Users set a clamp's grip with a screw at the rear of the handle, by fingers alone, often in gloves. The screw also backs up the clamp's toggle, so it takes up to 4.2 kN along its axis and must not turn under that load.

Measure from the handle's end face, inwards. The nut is M10 × 1.5, from 0 to 16 mm, nickel-plated. Behind it is a 15 mm bore. At the middle setting the screw's tip must stand 42.5 mm inside and meet the round heel of a link there: 6.45 mm radius, 7.5 mm thick, rocking and sliding slightly across the tip. From there the screw must go 9 mm further in, but no more. It must also back out 20 mm.

The clamp sees damp and spatter. 20,000 screws a year.

Two things shape the screw: the heel at one end and fingers at the other. The tip is flat, 7.5 mm across, so it offers the heel a contact line as long as the link is thick. A 2 mm cone leads from it to the thread.

The shank is 56.5 mm long, which leaves 14 mm between handle and head at the middle setting. The last 5 mm under the head are plain, so the thread runs out after 9 mm of inward travel. That makes the stop without another piece. Nothing stops the screw outwards.

The lead angle is about 3°, well below the friction angle of steel on steel, so thrust cannot turn it. On M10 the 4.2 kN gives about 72 MPa.

The head is 17.5 mm across and 7.5 mm long, with a diamond knurl for gloves. It is cold-headed from 23MnB4 wire; thread and knurl are rolled, the thread 0.1 mm under size to leave room for the nickel on screw and nut.

CAD program (CadQuery, mm):

```python
"""Adjusting screw.

The flat tip is at z = 0 and the head is up; at the middle setting the handle's end face is at z = 42.55.
HEEL and SCREW_HEAD_X are places in the clamp, where that face is at x = 165 and inwards is -x.
"""

import math
import cadquery as cq

SCREW_Y = 5
HEEL = (116, SCREW_Y)  # centre of the link's round heel at the middle setting
HEEL_R = 6.45
SCREW = 10
SCREW_HEAD_D = 17.5
SCREW_HEAD_L = 7.5
SCREW_HEAD_X = 179
SCREW_END_D, SCREW_POINT = 7.5, 2  # its flat end
SCREW_L = SCREW_HEAD_X - HEEL[0] - HEEL_R
KNURL_PITCH, KNURL_DEPTH = 1.8, 0.35


def knurl(d, z, rows):
    """The diamond dents of a knurl round a head, in staggered rows about the height z."""
    count = round(math.pi * d / KNURL_PITCH)
    across = 2 * 0.44 * KNURL_PITCH
    dent = (
        cq.Workplane("YZ", origin=(d / 2 + 0.05, 0, 0))
        .polygon(4, across)
        .workplane(offset=-KNURL_DEPTH)
        .polygon(4, across - 2 * math.sqrt(2) * KNURL_DEPTH)  # flanks at 45 degrees
        .loft(ruled=True)
        .val()
    )
    return cq.Workplane("XY").newObject([
        dent.moved(cq.Location(
            cq.Vector(0, 0, z + (row - (rows - 1) / 2) * KNURL_PITCH / 2),
            cq.Vector(0, 0, 1),
            180 / count * row + 360 / count * i,
        ))
        for row in range(rows) for i in range(count)
    ])


end, head, top = SCREW_END_D / 2, SCREW_HEAD_D / 2, SCREW_L + SCREW_HEAD_L
part = (
    cq.Workplane("XZ")
    .moveTo(0, 0)
    .lineTo(end, 0)
    .lineTo(SCREW / 2, SCREW_POINT)
    .lineTo(SCREW / 2, SCREW_L)
    .lineTo(head - 1, SCREW_L)
    .tangentArcPoint((head, SCREW_L + 1), relative=False)
    .lineTo(head, top - 1)
    .tangentArcPoint((head - 1, top), relative=False)
    .lineTo(0, top)
    .close()
    .revolve(360, (0, 0, 0), (0, 1, 0))
)

result = part.cut(knurl(SCREW_HEAD_D, SCREW_L + SCREW_HEAD_L / 2, rows=5))
```
